Upright that carries the left end of a benchtop robot's beam and leads cables from base to beam. 300 a year, dry workshop, within the operator's reach.

- Datum: inner face x = 0, front edge y = 0, foot z = 0.
- Base, on the inner face: M6 threads at y = 24 and 97, 5 mm dowels at y = 43; all at z = 25 and 100. Cable opening y = 75 to 118, z = 37 to 87.
- Beam, on the inner face: M6 threads at y = 62 and 117, z = 487 and 565. 4 mm dowels at y = 43, z = 489 and 563. Cable duct y = 75 to 121, z = 483 to 569.
- Slide buffer: M4 stud at y = 6, z = 526, pushing outward with 1.5 kN.
- Beam cover on the front: M3 screws at x = 22, z = 512 and 542.
- Eight cables and tubes, up to 6 mm thick.
- A cap closes the top.

The column is a hollow 6063-T6 profile, 26 × 130 and 576 long, because one section can be frame and cable duct at once.

The buffer's blow decides the strength. If this column took it alone, 1,500 N × 426 mm = 639 N m would act at the upper base screws. Less the holes there, the section modulus is about 10,100 mm³, which gives 63 MPa. 6063-T6 bears that well.

Metal lies where something is fastened. The front wall is 11 thick for the buffer's thread, and an 8 mm web at y = 43 takes all the dowels. The rear wall is 7, for a cap screw. The side walls are 5.

The rear cell, 76 × 16, carries the cables, with a 41 × 48 window at each end. M6 heads clamp the inner wall, reached through 11 mm holes in the outer one. The cells' mouths at the foot are broken by 0.25, since a hand can reach them.

CAD program (FreeCAD, mm):

```python
"""Left column, drawn where it stands in the robot: inner face x = -360, front edge y = 373, foot z = 20. The brief's x runs outward, toward -x here."""

import math

import FreeCAD as App
import Part
from FreeCAD import Vector

UP = Vector(0, 0, 1)
RIGHT = Vector(1, 0, 0)
FRONT = Vector(0, -1, 0)
SIDES = (-1, 1)


def seats(way, points):
    """Places on the face of a tapped piece; their z points out of it, toward the screw's head."""
    return [App.Placement(Vector(*p), App.Rotation(UP, way)) for p in points]


def within(frames, places):
    """The places, repeated in each of the frames."""
    return [frame * place for frame in frames for place in places]


PITCH = {3: 0.5, 4: 0.7, 5: 0.8, 6: 1, 8: 1.25}
CLEARANCE = {3: 3.4, 4: 4.5, 5: 5.5, 6: 6.6}
COUNTERBORE = {3: 6, 4: 8, 5: 10, 6: 11}
LEAD_IN = 0.5
EDGE_BREAK = 0.25
DOWEL_D = 4
DOWEL_PLAY = 0.05
HALF_W = 360
FOOT_H = 20
BAND_Z = (45, 120)
CABLE_WINDOW_Y = (449, 490)
LOWER_WINDOW_Z = (58, 106)
UPPER_WINDOW_Z = (522, 570)


def column_seats(side):
    return seats(RIGHT * side, [(side * HALF_W, y, z) for y in (397, 470) for z in BAND_Z])


def column_dowels(side):
    return seats(RIGHT * side, [(side * HALF_W, COLUMN_WEB_Y, z) for z in BAND_Z])


BLOCK_15 = (34, 28, 4.3, 61.4, 39.4, 26, 5)
CARRIAGE_T = 8
COLUMN_W = 26
COLUMN_Y = (373, 503)
COLUMN_TOP = 596
COLUMN_LINES = (394, 481)
COLUMN_WALL, COLUMN_WEB_Y = 5, 416
OUTER_X = HALF_W + COLUMN_W
BEAM_Y = 411
BEAM_Z = 546
BEAM = App.Placement(Vector(0, BEAM_Y, BEAM_Z), App.Rotation())
BEAM_PORTS = [(y, side * 39) for y in (24, 79) for side in SIDES]
X_CARRIAGE_Y = -BLOCK_15[1]


def beam_seats(side):
    return seats(RIGHT * side, [(side * HALF_W, y, z) for y, z in BEAM_PORTS])


def beam_dowels(side):
    return seats(RIGHT * side, [(side * HALF_W, COLUMN_WEB_Y - BEAM_Y, way * 37) for way in SIDES])


def beam_cover_seats(side):
    return seats(FRONT, [(side * (OUTER_X - 4), COLUMN_Y[0] - BEAM_Y, z) for z in (-14, 16)])


def x_buffer_seat(side):
    return seats(RIGHT * -side, [(side * HALF_W, X_CARRIAGE_Y - CARRIAGE_T / 2, 0)])


COLUMN_CAPS = [App.Placement(Vector(side * (HALF_W + COLUMN_W / 2), sum(COLUMN_Y) / 2, COLUMN_TOP), App.Rotation()) for side in SIDES]
COLUMN_CAP_SEATS = seats(UP, [(0, side * 61, 0) for side in SIDES])


def outline(points):
    """A closed wire through corners (u, v), or (u, v, radius) where the corner is rounded."""
    corners = []
    for before, here, after in zip([points[-1], *points[:-1]], points, [*points[1:], points[0]]):
        p = Vector(here[0], here[1], 0)
        if len(here) < 3 or not here[2]:
            corners.append([p])
            continue
        a = (Vector(before[0], before[1], 0) - p).normalize()
        b = (Vector(after[0], after[1], 0) - p).normalize()
        half = math.acos(a.dot(b)) / 2
        reach = here[2] / math.tan(half)
        corners.append([p + a * reach, p + (a + b).normalize() * (here[2] / math.sin(half) - here[2]), p + b * reach])
    edges = []
    for corner, following in zip(corners, corners[1:] + corners[:1]):
        if len(corner) == 3:
            edges.append(Part.Arc(*corner).toShape())
        if (following[0] - corner[-1]).Length > 1e-6:
            edges.append(Part.LineSegment(corner[-1], following[0]).toShape())
    return Part.Wire(edges)


def rect(u0, u1, v0, v1, r=0):
    return [(u0, v0, r), (u1, v0, r), (u1, v1, r), (u0, v1, r)]


def flipped(points, u=1, v=1):
    return [(u * p[0], v * p[1], *p[2:]) for p in points]


def prism(axis, start, end, points):
    """Sketches an outline and extrudes it along X (sketched in y, z) or Z (in x, y)."""
    way = {"X": RIGHT, "Z": UP}[axis]
    sketch = Part.Face(outline(points))
    if axis == "X":
        sketch.rotate(Vector(0, 0, 0), Vector(1, 1, 1), 120)
    sketch.translate(way * start)
    return sketch.extrude(way * (end - start))


def spun(profile, places):
    """Revolves a profile (radius, z) about the z axis of each place."""
    points = [Vector(r, 0, z) for r, z in profile]
    body = Part.Face(Part.makePolygon(points + points[:1])).revolve(Vector(0, 0, 0), UP, 360)
    return [body.transformed(place.toMatrix()) for place in places]


def tapped(places, d, depth):
    """A blind thread below each seat; it ends in its core hole."""
    core, bottom = (d - PITCH[d]) / 2, -depth - 2 * PITCH[d]
    end = [(core, -depth), (core, bottom), (0, bottom - core * math.tan(math.radians(20)))]
    return spun([(0, 0), (d / 2, 0), (d / 2, -depth), *end], places)


def passed(places, d, grip, sunk):
    """A clearance hole above each seat, counterbored for the sunk head."""
    head = [(COUNTERBORE[d] / 2, grip), (COUNTERBORE[d] / 2, grip + sunk)]
    return spun([(0, 0), (CLEARANCE[d] / 2, 0), (CLEARANCE[d] / 2, grip), *head, (0, grip + sunk)], places)


def dowelled(places, d, depth, spare=1):
    """A blind reamed hole below each seat; the drill goes deeper by the spare."""
    core, bottom = d / 2 - 0.1, -depth - spare
    return spun([(0, 0), (d / 2 + LEAD_IN, 0), (d / 2, -LEAD_IN), (d / 2, -depth), (core, -depth), (core, bottom), (0, bottom - core * math.tan(math.radians(20)))], places)


def dowel_sockets(places, depth, spare=1):
    """The blind holes that slip over the dowels of another piece."""
    return dowelled(over(places), DOWEL_D + DOWEL_PLAY, depth, spare)


def over(places):
    """The same seats as the other piece sees them."""
    turn = App.Placement(Vector(0, 0, 0), App.Rotation(RIGHT, 180))
    return [place * turn for place in places]


def column_section(side):
    lines = [p for y in COLUMN_LINES[::-1] for p in ((HALF_W, y + 1, 0.4), (HALF_W + 0.8, y + 1), (HALF_W + 0.8, y - 1), (HALF_W, y - 1, 0.4))]
    skin = [*rect(HALF_W, OUTER_X, *COLUMN_Y, 1), *lines]
    cells = [rect(HALF_W + COLUMN_WALL, OUTER_X - COLUMN_WALL, y0, y1, 1) for y0, y1 in ((COLUMN_Y[0] + 11, COLUMN_WEB_Y - 4), (COLUMN_WEB_Y + 4, COLUMN_Y[1] - 7))]
    return [flipped(points, side) for points in (skin, *cells)]


side = -1

skin, *cells = [prism("Z", FOOT_H, COLUMN_TOP, points) for points in column_section(side)]
part = skin.cut(cells)

foot = min(part.Faces, key=lambda f: f.CenterOfMass.z)
rims = [e for w in foot.Wires if not w.isSame(foot.OuterWire) for e in w.Edges]
part = part.makeChamfer(EDGE_BREAK, rims)  # the cells lie open to the hand at the foot

cuts = []
for window in (LOWER_WINDOW_Z, UPPER_WINDOW_Z):
    cuts.append(prism("X", side * HALF_W, side * (HALF_W + COLUMN_WALL), rect(*CABLE_WINDOW_Y, *window, 6)))
cuts += passed(column_seats(side) + within([BEAM], beam_seats(side)), 6, COLUMN_WALL, COLUMN_W - COLUMN_WALL)
cuts += dowelled(over(column_dowels(side)), 5 + DOWEL_PLAY, 9)
cuts += dowel_sockets(within([BEAM], beam_dowels(side)), 7)
cuts += tapped(within([BEAM], beam_cover_seats(side)) + within([COLUMN_CAPS[side > 0]], COLUMN_CAP_SEATS), 3, 7)
cuts += tapped(within([BEAM], x_buffer_seat(side)), 4, 9)

result = part.cut(cuts).removeSplitter()
Part.show(result)
```
